- 60 a year, for the thighs of a walking robot, where two servos stand tail to tail. This bracket holds one servo's tail to the thigh's middle plane.
- Datum: the middle plane and the thigh's centre line.
- The servo's lugs have outer faces 29 mm apart. On each are two M2.5 holes with captive nuts, 6.2 mm from the plane and 8.5 mm to each side of the centre line.
- The lugs end 3.4 mm from the plane. Between them, over a height of 20 mm, the case stands back 8.8 mm. Outside them it rises 3.2 mm above the lug faces, starting 9.8 mm from the plane.
- At the plane it meets the other servo's bracket: a flat face with an 8 mm bore and four M2 holes on a 16 mm circle, at 45°.
- A lead passes 12.7 mm from the centre line.
- The lower leg's plates swing past, 20.7 mm from the centre line on the lug sides.
- Bending moment: up to 2.3 N m, about an axis square to the lug faces.

There are only 3.4 mm between the servo's lugs and the middle plane, so the part has to be thin sheet. A shallow channel in 1.52 mm aluminium 5052-H32 fits, laser-cut and bent, with flanges that lie over the lugs with 0.1 mm of play a side.

The moment goes into the lug screws as a couple over 17 mm on two sides: 2.3 / (2 × 0.017) = 68 N each, or 18 MPa in bearing on the sheet. Across the web, two M2 screws pull with about 100 N each. Their heads sit where the case stands back.

The flanges are 9.5 mm deep, which leaves 1.9 mm of metal beyond the holes and a gap of 0.3 mm to the case's raised faces. On the other side the holes come within 2 mm of the bend and would be drawn oval, so they are drilled after bending.

A width of 24 mm keeps the edge 0.7 mm from the lead. The 8 mm bore takes a pin that centres both brackets while they are bolted. In the play of the M2 screws they could still turn by 1.4°, so their edges are held against a square.

The model, in OpenSCAD:

```openscad
// Thigh channel. Its back lies on x = 0; its flanges take a servo's end lugs.

$fn = 96;
eps = 0.01;

THIGH = 84;
CLEAR_2 = 2.2;
CLEAR_2_5 = 2.7;
LUG_Z = 14.5;
END_LUG_X = -35.8;
END_LUG_Y = 8.5;
HORN_CIRCLE = 16;
SHEET_T = 1.52;
BEND_R = 1.52;
CHANNEL_PLAY = 0.1;
WEB_BORE = 8;
WEB_BOLTS = [for (a = [45 : 90 : 315]) HORN_CIRCLE / 2 * [cos(a), sin(a)]];
CHANNEL_W = 24;
CHANNEL_H = 9.5;
CHANNEL_TIP_R = 3;
CHANNEL_HOLE_X = THIGH / 2 + END_LUG_X;
CHANNEL_IN = LUG_Z + CHANNEL_PLAY;

// A rounded rectangle that reaches from x = back towards -x.
module rounded_bar(back, length, width, r) {
    translate([back - length + r, -width / 2 + r])
        offset(r = r)
            square([length - 2 * r, width - 2 * r]);
}

// A bent U in the sheet's gauge: its back at x = back, its legs reaching past x = tip, 2 x inner apart.
module u_section(back, tip, inner) {
    length = 2 * abs(back - tip);
    difference() {
        rounded_bar(back, length, 2 * (inner + SHEET_T), BEND_R + SHEET_T);
        rounded_bar(back - SHEET_T, length, 2 * inner, BEND_R);
    }
}

// The flanges' outline seen along z, with rounded tips.
module flange_outline() {
    hull() {
        for (s = [-1, 1])
            translate([-CHANNEL_H + CHANNEL_TIP_R, s * (CHANNEL_W / 2 - CHANNEL_TIP_R)])
                circle(r = CHANNEL_TIP_R);
        translate([-SHEET_T, -CHANNEL_W / 2])
            square([SHEET_T + eps, CHANNEL_W]);
    }
}

module web_openings() {
    circle(d = WEB_BORE);
    for (p = WEB_BOLTS)
        translate(p)
            circle(d = CLEAR_2);
}

module channel() {
    height = 2 * (CHANNEL_IN + SHEET_T) + 2;
    difference() {
        intersection() {
            rotate([90, 0, 0])
                linear_extrude(height = CHANNEL_W + 2, center = true)
                    u_section(0, -CHANNEL_H, CHANNEL_IN);
            linear_extrude(height = height, center = true)
                flange_outline();
        }
        for (s = [1, -1])
            translate([-CHANNEL_HOLE_X, s * END_LUG_Y, 0])
                cylinder(d = CLEAR_2_5, h = height, center = true);
        rotate([90, 0, 90])
            linear_extrude(height = 2 * (SHEET_T + eps), center = true)
                web_openings();
    }
}

channel();
```
